A technician must get at the electronics in a robot's base from above. This panel covers one side of the deck, and its twin covers the mirrored opening; 600 a year in all.

Datum: front inner corner of the opening, x outward, y rearward, z = 0 on the ledges.

- Opening: x = 0 to 152. Ledges 11 mm wide along the inner side, 13 mm along the outer. Neighbouring surfaces are flush at z = 1.5.
- Front: a fixed lip covers y = 0 to 3, with its underside at z = 1.9.
- Rear: a loose cover strip lies over everything beyond y = 717.5. Two M3 screws pass through it and the panel into the ledges, at (5.5, 728) and (143.5, 728). A wall stands at y = 738.

Users lean on the deck with one hand, about 100 N.

Two screws should be enough to open the deck, so the front edge has none. It tucks 2.8 mm under the fixed lip. The panel ends at y = 733, which leaves 5 mm to the rear wall. With screws and strip off, it slides back, clears the lip and lifts out.

It is a flat 1.5 mm steel sheet, flush with its neighbours and thin enough to leave 0.4 mm under the lip for paint. Between the ledges it spans 128 mm. A hand's 100 N, spread over about that width, bends it some 0.6 mm with 67 MPa, so no stiffening folds are needed.

Width is 151 mm, with 0.5 mm of gap on each side. Panel and opening are both painted: four coats of about 0.08 mm take 0.32 of the 1 mm in all, and leave 0.68 mm. With 0.2 mm on each side only 0.08 mm would be left, less than the laser's tolerance of about 0.1 mm, and a panel could jam. Being flat, with plain 3.4 mm holes, the same blank turned over fits the mirrored opening. It is laser-cut. Hands hold it by its edges, so these are brushed back 0.25 mm before powder coating.

The part in FreeCAD (millimetres):

```python
"""Deck panel. x and y count from the brief's datum; z = 0 is the middle of the sheet, 0.75 above the ledges."""

import FreeCAD as App
import Part
from FreeCAD import Vector

SHEET = 1.5
CLEAR = {3: 3.4, 4: 4.5, 5: 5.5, 6: 6.6, 8: 9.0}
BRUSHED = 0.25  # sheets and profiles that are too large for the tumbler have their cut edges brushed back so far by hand
BASE_W = 640
BASE_L = 738
SIDE_LEDGE = 25  # from the outer face to the deck's seam
SEAM_X = 143
DECK_SCREWS_X, DECK_SCREW_Y = (148.5, 286.5), BASE_L - 10
DECK_GAP, DECK_SLIDE = 0.2, 5  # a deck panel slides back so far, clear of the fixed lip, and lifts out
SIDE_GAP = 0.5  # on each side, room for the coats of panel and opening and for the laser's tolerance
Z = Vector(0, 0, 1)


def block(x0, x1, y0, y1, z0, z1):
    return Part.makeBox(x1 - x0, y1 - y0, z1 - z0, Vector(x0, y0, z0))


def holes(points, normal, d, depth):
    """Holes from points on a face that looks along normal."""
    return [Part.makeCylinder(d / 2, depth, p, -normal) for p in points]


def brush_edges(sheet):
    """Breaks the cut edges on both sides of a sheet; round holes stay as cut."""
    edges = [e for e in sheet.Edges if type(e.Curve) is Part.Line and abs(e.CenterOfMass.z) > SHEET / 4]
    return sheet.makeChamfer(BRUSHED, edges)


def make_deck_panel():
    panel = block(SIDE_GAP, BASE_W / 2 - SIDE_LEDGE - SEAM_X - SIDE_GAP, DECK_GAP, BASE_L - DECK_SLIDE, -SHEET / 2, SHEET / 2)
    panel = panel.cut(holes([Vector(x - SEAM_X, DECK_SCREW_Y, SHEET / 2) for x in DECK_SCREWS_X], Z, CLEAR[3], SHEET))
    return brush_edges(panel)


result = make_deck_panel()
Part.show(result)
```
